The base of a turbomolecular pump (600 a year, baked at 80 C) holds motor, thermistor and upper bearing in a post inside the 51,000 rpm rotor, compresses gas upward against the rotor's 60 mm skirt bore and returns it to a backing port. In mm, with heights from the mounting face, it takes a flush 58 cap with M4 screws on 50; a 27 bearing holder up to 41; the housing's 122 bore and six M5 on 142 at 48; a sleeve on a 72 register and a blade stack on 119 at 56; a 36 motor core from 64 to 94; and a 38 bearing carrier from 102. Its side takes the M20 port at 23, above a cap screw, a six-pin socket at 33, 120 degrees on, and a vent valve 70 from the axis; its face has four M6 on 125 and four M4 on 102.

Post and foot are one piece, so the motor's heat has an unbroken path to the mounting face. The material is 6061-T6, which conducts well, turned from billet and then milled and drilled. The post is 59.4 mm across, 0.3 mm per side inside the skirt, which drags gas up eight right-hand grooves, 6 mm wide and 1.2 mm deep. Gas returns through eight 6.5 mm ducts, 265 mm2 together, more than the 113 mm2 of the 12 mm link to the port. On a 47.6 mm circle they leave 1.55 mm of wall to the carrier and 1.45 mm to the grooves. The link runs 3 mm above the port's axis; level with it, the link would cut into the cap's screw hole and leak. Wires take a stepped drilling that slopes from the socket to the motor between two ducts. Screw holes from outside are blind, since through holes would leak.

The model, in CadQuery:

```python
"""Base."""

from math import cos, radians, sin, sqrt, tan
import cadquery as cq

ROLL = 50.4
BASE_R, RIM_W, RIM_H, EDGE = 76, 2.5, 1, 0.4
MARK_PITCH, MARK_DEPTH = 0.6, 0.12  # concentric turning marks
MOUNT_R, MOUNT_DEPTH, COOLER_R, COOLER_DEPTH = 62.5, 12, 51, 8
BASE_H, FLOOR, STACK_R = 48, 56, 61
REGISTER_R, REGISTER_H, POST_TOP = 36, 3, 116
CHAMBER_R, CHAMBER_TOP, THROAT_R, MOTOR_FLOOR = 18, 29.5, 8, 43.5
DUCTS, DUCT_R, DUCT_D, PLENUM_R, PLENUM_Z, EXHAUST_D = 8, 23.8, 6.5, 27, 20, 12  # together the ducts are wider than DN16
VENT_R, VENT_D = 54, 4
FIT = 0.02
STACK_PLAY = 0.07
LEAD_IN, LEAD_IN_RISE = 2, 0.8  # chamfer that a seal passes
CAP_R = 29
CAP_PLAY = 0.2
CAP_SCREW_R = 25
CAP_T = 7
METRIC = {3: (0.5, 3.4, 5.5, 2.5), 4: (0.7, 4.5, 7, 3), 5: (0.8, 5.5, 8.5, 4), 6: (1, 6.6, 10, 5)}
TAPPED = {3: 8, 4: 8.5, 5: 9.5}
GLAND_DEPTH, GLAND_WIDTH = 0.75, 1.4  # O-ring glands, in cords
CORD = 2
SMALL_CORD = 1.5
FORELINE = dict(z=23, seat=73, face=85, bore=20, cord=CORD, plate=2, rim=15, recess=8.6, neck=10)  # its thread and seal
SOCKET = dict(z=33, seat=72, face=85, bore=14.5, cord=SMALL_CORD, plate=1.6, square=23.8, holes=18.3)  # MIL-DTL-26482 shell 10
SOCKET_ANGLE = 120
SEAT_DEPTH = 18
SEAT_MARGIN = 1.5
PORT_PITCH = 1.5
PORT_TAPPED = 23
PORT_DRILLED = 42
COLLAR_R = 14
BOLT_R, BOLTS, BOLT_START, HOUSING_SEAL_Z = 71, 6, 30, 51.5
LIP_R = 59.5
REBATE_H = 2
BELL_END = 70
SKIRT_IN = 30
DRAG_GAP, STARTS, LEAD, GROOVE_W, GROOVE_DEPTHS = 0.3, 8, 60, 6, (3, 2, 1.2)
FOOT_SCREW_R = 46.5
HOLDER_R = 13.5
HOLDER_TOP = 41
CARRIER_R = 19
CARRIER_Z = 102
CORE_R = 18
CORE_Z = 64
CORE_LEDGE = 0.5
WIRE_SLOPE, SLACK_D, SLACK_DEPTH, BUSH_SEAT_D, BUSH_DEPTH, WIRE_D, WIRE_DEPTH = 15, 13.5, 40, 7.8, 46, 6, 58
SENSOR_R = 22
SENSOR_WAY_D = 3.1
SENSOR_WAY_DEPTH = 69
VALVE_Y = 15.5
VALVE_Z = 12
PAD_X, BLOCK_T, VALVE_SCREW_Y, VALVE_SCREW_Z = 70, 22, 8, 13.5
GALLERY_D = 2
OUTLET_Z = 5
POST_R = SKIRT_IN - DRAG_GAP
POST_ROOT = POST_R - GROOVE_DEPTHS[2]
REGISTER_TOP = FLOOR + REGISTER_H
SPACER_OUT = STACK_R - STACK_PLAY
REBATE_R = LIP_R - STACK_PLAY
VENT_X = sqrt(VENT_R**2 - VALVE_Y**2)
BASE_MARKS = (CAP_R + 1, BASE_R - RIM_W)
ON_FLOOR = (True, True, False)


def circle_of(radius, count=4, start=0):
    angles = [radians(start + 360 * i / count) for i in range(count)]
    return [(radius * cos(a), radius * sin(a)) for a in angles]


def turn(angle):
    return cq.Location((0, 0, 0), (0, 0, 1), angle)


def side(radius, z, angle=0, y=0):
    """A place on the pump's side, its z pointing outward."""
    return turn(angle) * cq.Location((radius, y, z), (0, 1, 0), 90)


MOUNT_HOLES, COOLER_HOLES, CAP_SCREWS = circle_of(MOUNT_R, start=45), circle_of(COOLER_R), circle_of(CAP_SCREW_R)
FOOT_SCREWS, HOUSING_BOLTS = circle_of(FOOT_SCREW_R), circle_of(BOLT_R, BOLTS, BOLT_START)
DUCT_HOLES = circle_of(DUCT_R, DUCTS, SOCKET_ANGLE + 180 / DUCTS)  # the wire way passes between two
VALVE_SCREWS = (-VALVE_SCREW_Y, VALVE_SCREW_Y)
VENT_MOUTH = turn(-ROLL) * cq.Location((VENT_X, VALVE_Y, FLOOR))
FORELINE_SEAT, SOCKET_SEAT = side(FORELINE["seat"], FORELINE["z"]), side(SOCKET["seat"], SOCKET["z"], SOCKET_ANGLE)
WIRE_WAY = SOCKET_SEAT * cq.Location((0, 0, -GLAND_DEPTH * SOCKET["cord"]), (0, 1, 0), WIRE_SLOPE)
WIRE_STEPS = [(SLACK_D, SLACK_DEPTH), (BUSH_SEAT_D, BUSH_DEPTH), (WIRE_D, WIRE_DEPTH)]
SENSOR_MOUTH = turn(SOCKET_ANGLE) * cq.Location((SENSOR_R, 0, POST_TOP))
EXHAUST = side(FORELINE["seat"], PLENUM_Z + EXHAUST_D / 2)  # passes over a cap screw
FLIP = cq.Location((0, 0, 0), (1, 0, 0), 180)
BASE_RIM = [(BASE_R - RIM_W, 0), (BASE_R, RIM_H), (BASE_R, BASE_H - EDGE)]
BASE_POST = [(POST_ROOT - FIT, POST_TOP), (POST_R, POST_TOP - GROOVE_DEPTHS[2]), (POST_R, REGISTER_TOP), (REGISTER_R - FIT, REGISTER_TOP),
             (REGISTER_R - FIT, FLOOR), (REBATE_R, FLOOR), (REBATE_R, FLOOR - REBATE_H), (SPACER_OUT - EDGE, FLOOR - REBATE_H),
             (SPACER_OUT, FLOOR - REBATE_H - EDGE), (SPACER_OUT, BASE_H), (BASE_R - EDGE, BASE_H), (BASE_R, BASE_H - EDGE)]
BASE_CHAMBER = [(CAP_R + CAP_PLAY + EDGE, 0), (CAP_R + CAP_PLAY, EDGE), (CAP_R + CAP_PLAY, CAP_T), (CHAMBER_R + LEAD_IN_RISE, CAP_T),
                (CHAMBER_R, CAP_T + LEAD_IN), (CHAMBER_R, CHAMBER_TOP), (HOLDER_R + LEAD_IN_RISE, CHAMBER_TOP),
                (HOLDER_R, CHAMBER_TOP + LEAD_IN), (HOLDER_R, HOLDER_TOP), (THROAT_R, HOLDER_TOP)]
BASE_MOTOR_BORE = [(CARRIER_R, POST_TOP), (CARRIER_R, CARRIER_Z), (CORE_R, CARRIER_Z), (CORE_R, CORE_Z),
                   (CORE_R - CORE_LEDGE, CORE_Z), (CORE_R - CORE_LEDGE, MOTOR_FLOOR), (THROAT_R, MOTOR_FLOOR)]


def gland(inner, z, cord):
    return inner, inner + GLAND_DEPTH * cord, z - GLAND_WIDTH * cord / 2, z + GLAND_WIDTH * cord / 2


HOUSING_GLAND = gland(STACK_R - GLAND_DEPTH * CORD, HOUSING_SEAL_Z, CORD)
POST_RUN_OUT = (POST_ROOT, POST_R, REGISTER_TOP, BELL_END)
PLENUM = (CHAMBER_R, PLENUM_R, PLENUM_Z, CHAMBER_TOP - EDGE)


def flange_screws(port):
    return circle_of(port["holes"] / sqrt(2), start=45)


def mark_radii(inner, outer):
    return [inner + (i + 0.5) * MARK_PITCH for i in range(int((outer - inner) / MARK_PITCH))]


def marked_face(inner, outer):
    return [(inner, 0)] + [p for r in mark_radii(inner, outer) for p in ((r, MARK_DEPTH), (r + MARK_PITCH / 2, 0))]


def recess_d(bore, cord):
    return bore + 2 * GLAND_WIDTH * cord


def placed(tool, *locations):
    """Copies of a tool, one at each location."""
    return cq.Workplane().newObject([tool.val().moved(location) for location in locations])


def turned(profile):
    return cq.Workplane("XZ").polyline(list(dict.fromkeys(profile))).close().revolve(360, (0, 0, 0), (0, 1, 0))


def ring(inner, outer, z0, z1):
    return turned([(inner, z0), (outer, z0), (outer, z1), (inner, z1)])


def drilled(d, depth, point=140):
    """A blind hole down from z = 0, with the drill's point."""
    return turned([(0, 0), (d / 2, 0), (d / 2, -depth), (0, -depth - d / 2 * tan(radians(90 - point / 2)))])


def tapped(d, depth):
    pitch = METRIC[d][0]
    thread = turned([(0, 0), (d / 2 + 0.2, 0), (d / 2, -0.2), (d / 2, -depth), (0, -depth)])
    return drilled(d - pitch, depth + 2 * pitch).union(thread)


def sealed_bore(port, depth):
    """A bore with its O-ring recess, down from z = 0."""
    recess = ring(0, recess_d(port["bore"], port["cord"]) / 2, -GLAND_DEPTH * port["cord"], 0)
    return ring(0, port["bore"] / 2, -depth, 0).union(recess)


def flange_seat(port):
    return (
        cq.Workplane()
        .box(port["square"] + 2 * SEAT_MARGIN, BASE_R, BASE_R - port["seat"] + 1, centered=ON_FLOOR)
        .union(sealed_bore(port, SEAT_DEPTH))
        .union(placed(tapped(3, TAPPED[3]), *[cq.Location((x, y, 0)) for x, y in flange_screws(port)]))
    )


def drag_groove(inner, outer, z0, z1):
    middle = (inner + outer) / 2
    helix = cq.Wire.makeHelix(LEAD, z1 - z0 + 2 * GROOVE_W, middle, center=cq.Vector(0, 0, z0 - GROOVE_W))
    return (
        cq.Workplane("XZ")
        .moveTo(middle, z0 - GROOVE_W)
        .rect(outer - inner, GROOVE_W)
        .sweep(cq.Workplane(obj=helix), isFrenet=True)
    )


base = turned(marked_face(*BASE_MARKS) + BASE_RIM + BASE_POST[::-1] + BASE_MOTOR_BORE + BASE_CHAMBER[::-1])
for groove in (HOUSING_GLAND, POST_RUN_OUT, PLENUM):
    base = base.cut(ring(*groove))

# third drag pass
base = base.cut(placed(drag_groove(POST_ROOT + FIT, POST_R + 1, BELL_END, POST_TOP),
                       *[turn(360 * i / STARTS) for i in range(STARTS)]))

for places, face, d, depth in ((MOUNT_HOLES, FLIP, 6, MOUNT_DEPTH), (COOLER_HOLES, FLIP, 4, COOLER_DEPTH),
                               (CAP_SCREWS, cq.Location((0, 0, CAP_T)) * FLIP, 4, TAPPED[4]),
                               (FOOT_SCREWS, cq.Location((0, 0, FLOOR)), 4, TAPPED[4]),
                               (HOUSING_BOLTS, cq.Location((0, 0, BASE_H)), 5, TAPPED[5])):
    base = base.cut(placed(tapped(d, depth), *[cq.Location((x, y, 0)) * face for x, y in places]))

foreline_port = (
    ring(0, COLLAR_R + 0.5, 0, BASE_R - FORELINE["seat"])
    .union(sealed_bore(FORELINE, PORT_TAPPED))
    .union(ring(0, (FORELINE["bore"] - PORT_PITCH) / 2, -PORT_DRILLED, 0))
)
base = base.cut(placed(foreline_port, FORELINE_SEAT))
base = base.cut(placed(drilled(EXHAUST_D, FORELINE["seat"] - DUCT_R), EXHAUST))

# exhaust ducts
base = base.cut(placed(drilled(DUCT_D, POST_TOP - CHAMBER_TOP + 1), *[cq.Location((x, y, POST_TOP)) for x, y in DUCT_HOLES]))

# socket seat and wire way
base = base.cut(placed(flange_seat(SOCKET), SOCKET_SEAT))
for d, depth in WIRE_STEPS:  # the cones lead the bush in and stop it
    base = base.cut(placed(drilled(d, depth, point=118), WIRE_WAY))

# keeps the thermistor's leads off the winding
base = base.cut(placed(drilled(SENSOR_WAY_D, SENSOR_WAY_DEPTH), SENSOR_MOUTH))

# valve pad and vent duct
pad = cq.Workplane().box(BLOCK_T + 2, BASE_R, BASE_R - PAD_X + 1, centered=ON_FLOOR)
base = base.cut(placed(pad, side(PAD_X, VALVE_Z + BLOCK_T / 2, -ROLL)))
base = base.cut(placed(tapped(3, TAPPED[3]),
                       *[side(PAD_X, VALVE_Z + VALVE_SCREW_Z, -ROLL, VALVE_Y + y) for y in VALVE_SCREWS]))
base = base.cut(placed(drilled(GALLERY_D, PAD_X - VENT_X), side(PAD_X, VALVE_Z + OUTLET_Z, -ROLL, VALVE_Y)))
base = base.cut(placed(drilled(VENT_D, FLOOR - VALVE_Z - OUTLET_Z + GALLERY_D / 2), VENT_MOUTH))

result = base
```
